A robot's wheel is moulded in hard polyurethane around a metal core, and this is the core. It slides onto an axle of 14.96 mm with two flats 13.92 mm apart, up to an 18 mm shoulder, and is held by a ring or cap whose face is 6.5 mm further out. The wheel's middle plane lies 5 mm inboard of the shoulder, and a fixed bearing housing fills the space inboard of it, so the core can't reach that way. The plastic around it is 44 mm across. In a fall the wheel brings 1600 N at its middle plane; the drive brings 2 N m. Volume: 2,000 a year.

The load acts 8.25 mm inboard of the core's middle, so besides 1600 N the core must pass a tilting moment of 13 N m into the plastic. A plain bush would work loose under that. I add a flange 37 mm wide and 2.5 mm thick at the outer end, which leaves 3.5 mm of plastic around its rim.

Eight 4 mm holes on a 14.5 mm radius let the polyurethane flow through and lock. At 2 N m each of these plugs carries only 17 N.

The boss is 19 mm across and fills the 6.5 mm between shoulder and ring, so only metal lies there, and no plastic that could creep.

The bore is broached with two flats 14 mm apart, and a short cone at the inner end helps it onto the axle. It is turned from 7075 bar, and the holes are drilled in a jig.

The part in OpenSCAD (millimetres):

```openscad
// Wheel hub. z = 0 is the wheel's middle plane and z points outward; the axle's shoulder is at z = 5.

$fn = 96;

HUB_D = 19;
HUB_Z = [5, 11.5];
HUB_FLANGE_D = 37;
HUB_FLANGE_T = 2.5;
HUB_KEYS = 8;
HUB_KEY_D = 4;
HUB_KEY_R = 14.5;
HUB_LEAD = 0.3;
AXLE_D = 15;
AXLE_FLATS = 14;
eps = 0.01;

// A body of revolution about z through [diameter, z] points.
module turned(profile) {
    rotate_extrude()
        polygon([for (p = profile) [p[0] / 2, p[1]]]);
}

module double_d(d, flats) {
    intersection() {
        circle(d = d);
        square([2 * d, flats], center = true);
    }
}

module wheel_hub() {
    z0 = HUB_Z[0];
    z1 = HUB_Z[1];

    difference() {
        turned([
            [0, z0],
            [HUB_D, z0],
            [HUB_D, z1 - HUB_FLANGE_T],
            [HUB_FLANGE_D, z1 - HUB_FLANGE_T],
            [HUB_FLANGE_D, z1],
            [0, z1]
        ]);

        // Axle bore
        translate([0, 0, z0 - 1])
            linear_extrude(z1 - z0 + 2)
                double_d(AXLE_D, AXLE_FLATS);

        // Lead-in at the axle's shoulder
        translate([0, 0, z0 - eps])
            cylinder(
                h = 1.5 + eps,
                r1 = AXLE_D / 2 + HUB_LEAD + eps,
                r2 = AXLE_D / 2 + HUB_LEAD - 1.5
            );

        // Key holes through the flange
        for (i = [0 : HUB_KEYS - 1])
            rotate([0, 0, i * 360 / HUB_KEYS])
                translate([HUB_KEY_R, 0, z1 - HUB_FLANGE_T - 1])
                    cylinder(h = HUB_FLANGE_T + 2, d = HUB_KEY_D);
    }
}

wheel_hub();
```
